- Carries drive across a robot's wrist, from a spur gear to a mitre gear that turns the tool.
- Distances run along the shaft from the mitre gear's apex.
- Mitre gear with its shim: 13 to 34 mm, bore 14 mm, 5 mm keyway. Its teeth are centred 15 mm from the apex, at 15 mm radius.
- Spur gear: 95 to 113 mm, bore 14 mm, 5 mm keyway.
- Two 6004 bearings (20 × 42 × 12 mm): 34 to 46 mm and 83 to 95 mm, in a housing with a 37 mm bore between them.
- Torque up to 10 N m either way, about 3,600 rpm, reversing constantly.
- Both gears must stay tight endways and come off for repair.
- Runs in gear oil. 1,000 a year.

The torque is small; the constant reversing is what matters. In the 14 mm ends, counting only the 11 mm core under the keyway, 10 N m gives about 40 MPa. Each key passes 1,430 N through 9 mm of straight flank, near 80 MPa. The mitre gear overhangs its bearing, so its tooth force of 670 N also bends the shaft, and the bending reverses with every turn. At the key seat's inner end, 15.5 mm from the teeth, that is 10 N m: near 80 MPa in the same core, and about 100 MPa together with the torsion. Even doubled for the key seat's notch, this stays under half of the 450 MPa or so that the bar stands in reversed bending. Tempered 42CrMo4 bar carries all of this without later hardening, which could bend a slim shaft.

The shape is a stack. A 25 mm collar between the bearings, 37 mm long, is the only shoulder that anything rests on. Bearings and gears go on from each end, and an M5 screw in each end face pulls them against it through a washer. The shaft stops 0.5 mm short of both gear faces, so the screws load the stack and not the shaft.

The bearing seats are ground to 20.01 mm for a light press. The gear ends are 13.98 mm, so gears come off by hand. Each has a 14 mm key seat, 3 mm deep. A 0.5 mm chamfer at the outer end of each bearing seat starts the bearing.

The model, in FreeCAD:

```python
"""Cross shaft."""

import math
import FreeCAD as App
import Part
from FreeCAD import Vector

SHAFT_PLAY = 0.02
DRILL_POINT = math.tan(math.radians(20))
PITCH = 0.8
X, Z = Vector(1, 0, 0), Vector(0, 0, 1)

# A keyed shaft end to DIN 6885.
STUB_D, STUB_KEY, STUB_SUNK, STUB_SCREW = 14, 5, 3, 5
KEY_L, END_SCREW_L, END_GAP = 14, 16, 0.5

B6004 = (20, 42, 12)
BEVEL_BACK = 34
BEVEL_FRONT = 13
SPUR_Y = 95
SPUR_HUB = 18


def chamfered(r, z0, z1):
    """A cylinder about z with both ends chamfered."""
    cylinder = Part.makeCylinder(r, z1 - z0, Vector(0, 0, z0))
    return cylinder.makeChamfer(0.5, [e for e in cylinder.Edges if isinstance(e.Curve, Part.Circle)])


def end_thread(z, out):
    """The tapped hole and its drill in the shaft end at z; out points out of the metal."""
    end = Vector(0, 0, z)
    depth = END_SCREW_L - 1
    r = round(STUB_SCREW - PITCH + 0.01, 1) / 2
    drilled = depth + 2 * PITCH
    return [
        Part.makeCylinder(STUB_SCREW / 2, depth + 0.5, end + out * 0.5, out * -1),
        Part.makeCylinder(r, drilled, end, out * -1),
        Part.makeCone(r, 0, r * DRILL_POINT, end - out * drilled, out * -1),
    ]


def key_seat(z):
    r, reach = STUB_KEY / 2, (KEY_L - STUB_KEY) / 2
    x = STUB_D / 2 - STUB_SUNK
    a, b = Vector(x, -r, z - reach), Vector(x, r, z - reach)
    c, d = Vector(x, r, z + reach), Vector(x, -r, z + reach)
    slot = Part.Wire([
        Part.Arc(a, Vector(x, 0, z - reach - r), b).toShape(),
        Part.LineSegment(b, c).toShape(),
        Part.Arc(c, Vector(x, 0, z + reach + r), d).toShape(),
        Part.LineSegment(d, a).toShape(),
    ])
    return Part.Face(slot).extrude(X * (STUB_SUNK + 1))


# From the bevel gear out to the spur gear
stub, seat = (STUB_D - SHAFT_PLAY) / 2, B6004[0] / 2 + 0.005
start, end = BEVEL_FRONT + END_GAP, SPUR_Y + SPUR_HUB - END_GAP
collar_start, collar_end = BEVEL_BACK + B6004[2], SPUR_Y - B6004[2]

shaft = chamfered(stub, start, end).multiFuse([
    chamfered(seat, BEVEL_BACK + 0.2, SPUR_Y - 0.2),
    Part.makeCylinder(12.5, collar_end - collar_start, Vector(0, 0, collar_start)),
]).removeSplitter()

key_places = (BEVEL_FRONT + BEVEL_BACK) / 2, SPUR_Y + SPUR_HUB / 2
for tool in [*(key_seat(z) for z in key_places), *end_thread(start, Z * -1), *end_thread(end, Z)]:
    shaft = shaft.cut(tool)

result = shaft.removeSplitter()
Part.show(result)
```
